One upright side of a serving robot's body, 240 mm wide outside, links the tray to the chassis. In y (rearward from the axle) and z (above the floor), the chassis top is at z = 75, with screws at y = 105 and 189 and a 6 mm dowel at 147, all 7.5 mm from the outer face. Three 18 mm square rails, tilted 8 degrees, meet it at (70.7, 101.2), (93.0, 260.2) and (115.1, 417.2); their ends stop 11 mm short of the outer face, and the inner face is 105 mm from the robot's centre. A tray arm bolts inside with M4 at (118, 449) and (202, 449), and presses down 106 N at the front bolt and up 68 N at the rear. The tray's back is at y = 105, z = 439 to 469; a deck rises 15 degrees from there. Rear panels screw on at y = 214, heights 86, 127, 152, 275 and 412. A facing 1 mm thick covers the outside and comes off; its six 2.2 mm screws enter the outer face at (72.9, 138.6), (93.5, 285.6) and (114.1, 431.6), and at y = 204, heights 140, 287 and 433. One a year.

Screws must hold in the rear and lower edges as well as the faces. I choose 15 mm plywood, routed in one outline and drilled in a jig.

The outline follows the tilted rails, the tray's back and the deck's slope. A large window leaves 16 mm rims front and back. The arm's load puts about 100 N on the front rim, or 0.4 MPa over 16 × 15 mm; even with some bending from the lean, plywood has ample reserve. Round pads of 17 mm radius keep wood about the rails.

Each rail end sits in a housing 4 mm deep and 18.6 mm square. It stops the rail from turning on its single screw, and 0.3 mm a side lets planed wood enter. Rail screws and arm bolts are sunk in the outer face so the facing lies flat. The dowel hole is 17 mm deep and the foot screws get 25 mm pilots.

The part in build123d (millimetres):

```python
"""Right frame, drawn lying on its outer face: x is the brief's y, y is its z, and z runs inward from the outer face."""

import math
from build123d import *

LEFT, RIGHT = SIDES = 1, -1
UP = Align.CENTER, Align.CENTER, Align.MIN
X, Y, Z = Vector(1, 0, 0), Vector(0, 1, 0), Vector(0, 0, 1)
RAIL, RAIL_R = 18, 3  # planed pine, eased edges
LEAD_IN = 0.5
CLEAR_35 = 3.8
CLEAR_4 = 4.5
PILOT_2 = 1.6
PILOT_3 = 2.1
PILOT_35 = 2.5
SINK_35 = 7
SINK_M4 = 2.24 * 4
DOWEL = 6
DOWEL_L = 25
CHASSIS_T = 9
CHASSIS_Z = 66
FLOOR_Z = CHASSIS_Z + CHASSIS_T
PILOT_DEPTH = 13
TRAY_T = 18
TRAY_Z = 469
TRAY_BACK = 105
LOWER_T = 12
TRAY_JOINT = TRAY_Z - TRAY_T
TRAY_BOTTOM = TRAY_JOINT - LOWER_T
FRAME_T = 15
BODY_BACK = 214
LEAN, DECK_SLOPE, SHOULDER_R = 8, 15, 10
DECK_CORNER_Z = TRAY_Z + (BODY_BACK - TRAY_BACK) * math.tan(math.radians(DECK_SLOPE))
WINDOW_BOTTOM, WINDOW_TOP, FRAME_RIM, WINDOW_R, RAIL_PAD_R = 106, 432, 16, 8, 17
HOUSING, HOUSING_LIP, HOUSING_PLAY, RAIL_PILOT_DEPTH = 4, 4, 0.6, 25
RAIL_HEIGHTS = 103, 262, 419
FOOT_SCREW_YS, FOOT_DOWEL_Y = (105, 189), 147
SIDE_SCREW_ZS, SIDE_SCREW_IN, SIDE_PILOT_DEPTH = (140, 287, 433), 10, 10  # the side panels come off to bare the frame's screws
REAR_SCREW_ZS = (152, 275, 412)
PLATE_SCREW_ZS = (86, 127)
ARM_Z = 458
ARM_BOLT_YS = (118, 202)
ARM_BOLT_DROP = 9


def front_y(z):
    """The frames' leaning front edge at this height."""
    return TRAY_BACK - (TRAY_BOTTOM - z) * math.tan(math.radians(LEAN))


def behind_front(z, back):
    """The point that lies so far behind the front edge, square to it."""
    return front_y(z) + back * math.cos(math.radians(LEAN)), z - back * math.sin(math.radians(LEAN))


def at(point, z_dir=Z, x_dir=None):
    return Plane(origin=point, x_dir=x_dir, z_dir=z_dir).location


RAILS = [behind_front(z, HOUSING_LIP + RAIL / 2) for z in RAIL_HEIGHTS]  # middle of each cross rail
SIDE_SCREWS = [point for z in SIDE_SCREW_ZS for point in (behind_front(z, SIDE_SCREW_IN), (BODY_BACK - SIDE_SCREW_IN, z))]
FRAME_HOLES = [
    *[((y, z, 0), Z, PILOT_2, SIDE_PILOT_DEPTH) for y, z in SIDE_SCREWS],
    *[((BODY_BACK, z, FRAME_T / 2), -X, PILOT_3, PILOT_DEPTH) for z in (*PLATE_SCREW_ZS, *REAR_SCREW_ZS)],
    *[((y, FLOOR_Z, FRAME_T / 2), Y, PILOT_35, RAIL_PILOT_DEPTH) for y in FOOT_SCREW_YS],
    ((FOOT_DOWEL_Y, FLOOR_Z, FRAME_T / 2), Y, DOWEL, DOWEL_L - CHASSIS_T + 1)]


def drill(holes):
    for mouth, way, d, depth in holes:
        with Locations(at(mouth, way)):
            Cylinder(d / 2, depth, align=UP, mode=Mode.SUBTRACT)


def countersink(points, z, d, sink, way=Z):
    with Locations(*[at((x, y, z), way) for x, y in points]):
        CounterSinkHole(d / 2, sink / 2, counter_sink_angle=90)


def body_profile(bottom):
    """The body from the side, as (y, z)."""
    with BuildSketch() as profile:
        Polygon((front_y(bottom), bottom), (BODY_BACK, bottom), (BODY_BACK, DECK_CORNER_Z), (TRAY_BACK, TRAY_Z), (TRAY_BACK, TRAY_BOTTOM), align=None)
        fillet(profile.vertices().sort_by(Axis.Y)[-1], SHOULDER_R)
    return profile.sketch


side = RIGHT

with BuildPart() as frame:
    extrude(body_profile(FLOOR_Z), amount=FRAME_T)
    with BuildSketch() as window:
        low, high, back = WINDOW_BOTTOM, WINDOW_TOP, BODY_BACK - FRAME_RIM
        Polygon((front_y(low) + FRAME_RIM, low), (back, low), (back, high), (front_y(high) + FRAME_RIM, high), align=None)
        with Locations(*[Location(middle, 180) for middle in RAILS]):
            Circle(RAIL_PAD_R, mode=Mode.SUBTRACT)
        fillet(window.vertices(), WINDOW_R)
    extrude(amount=FRAME_T, mode=Mode.SUBTRACT)
    with BuildSketch(Plane.XY.offset(FRAME_T)):  # housings for the cross rails
        with Locations(*[Location(middle, -LEAN) for middle in RAILS]):
            RectangleRounded(RAIL + HOUSING_PLAY, RAIL + HOUSING_PLAY, RAIL_R + HOUSING_PLAY / 2)
    extrude(amount=-HOUSING, mode=Mode.SUBTRACT)
    chamfer(frame.edges(Select.LAST).group_by(Axis.Z)[-1], LEAD_IN)
    countersink(RAILS, 0, CLEAR_35, SINK_35, -Z)
    countersink([(y, ARM_Z - ARM_BOLT_DROP) for y in ARM_BOLT_YS], 0, CLEAR_4, SINK_M4, -Z)
    drill(FRAME_HOLES)
    if side == LEFT:
        mirror(about=Plane.XY, mode=Mode.REPLACE)

result = frame.part
```
